A gantry runs on a welded box rail, and this piece closes half of a 6,600 mm module from above.

Requirements, with x from the rail's centre line:
- It fits between two side walls whose inner faces are at x = ±148, and ends flush with their upper edges. The walls of this half are 3,300 long.
- At one end it is butt welded to its twin in the other half.
- A bar 50 wide, centred at x = 115, is welded on top and carries a linear guide. A second bar, from x = 18 to 46, carries a gear rack.
- A guide block 138 long presses down with up to 10 kN at x = 115, anywhere along the length.
- Both bars are milled after welding, so the support under them must be stiff.
- Yearly need: 320.

The guide sits 33 mm inside the wall, so the plate bends across the box under each block. Taking a strip as long as the block, on simple edges, 10 kN gives 293 Nm. At 20 mm thick that is 32 MPa and about 0.04 mm of sag. A 12 mm plate would be strong enough but would sag about 0.2 mm, and the gantry would follow it. Stiffness therefore sets the 20 mm.

The blank is a laser-cut rectangle, 296 × 3,300, in S235 that welds to the walls. It has no holes: guide and rack screw into the bars on top, which keeps the top closed and leaves nothing to line up before welding. With both ends alike, either can meet the twin.

Square edges would lie flush against the walls and the twin and leave no groove for the welds, and once the plate closes the box they can be reached only from above. All four upper edges therefore have a bevel of 6 mm × 45°, which ends 2 mm short of the guide's bar. The seam between the twins is ground flush where the bars cross it. At the end that meets no twin the bevel stays open, and the bars overhang it by 6 mm.

The model, in OpenSCAD:

```openscad
// Long top.

$fn = 96;

RAIL_WIDTH = 320;
RAIL_TOP = 500;
RAIL_WALL = 12;
RAIL_DECK = 20;
RAIL_INSIDE = RAIL_WIDTH - 2 * RAIL_WALL;
FOOT_PITCH = 1100;
HALF_MODULE = 3 * FOOT_PITCH;
WELD_BEVEL = 6;  // at 45 degrees; it ends 2 short of the guide's bar

// A box centred in x and y, standing on z = 0.
module block(x, y, z) {
    translate([-x / 2, -y / 2, 0])
        cube([x, y, z]);
}

translate([0, 0, RAIL_TOP - RAIL_DECK])
    hull() {
        block(RAIL_INSIDE, HALF_MODULE, RAIL_DECK - WELD_BEVEL);
        // the seams are welded from above
        block(RAIL_INSIDE - 2 * WELD_BEVEL, HALF_MODULE - 2 * WELD_BEVEL, RAIL_DECK);
    }
```
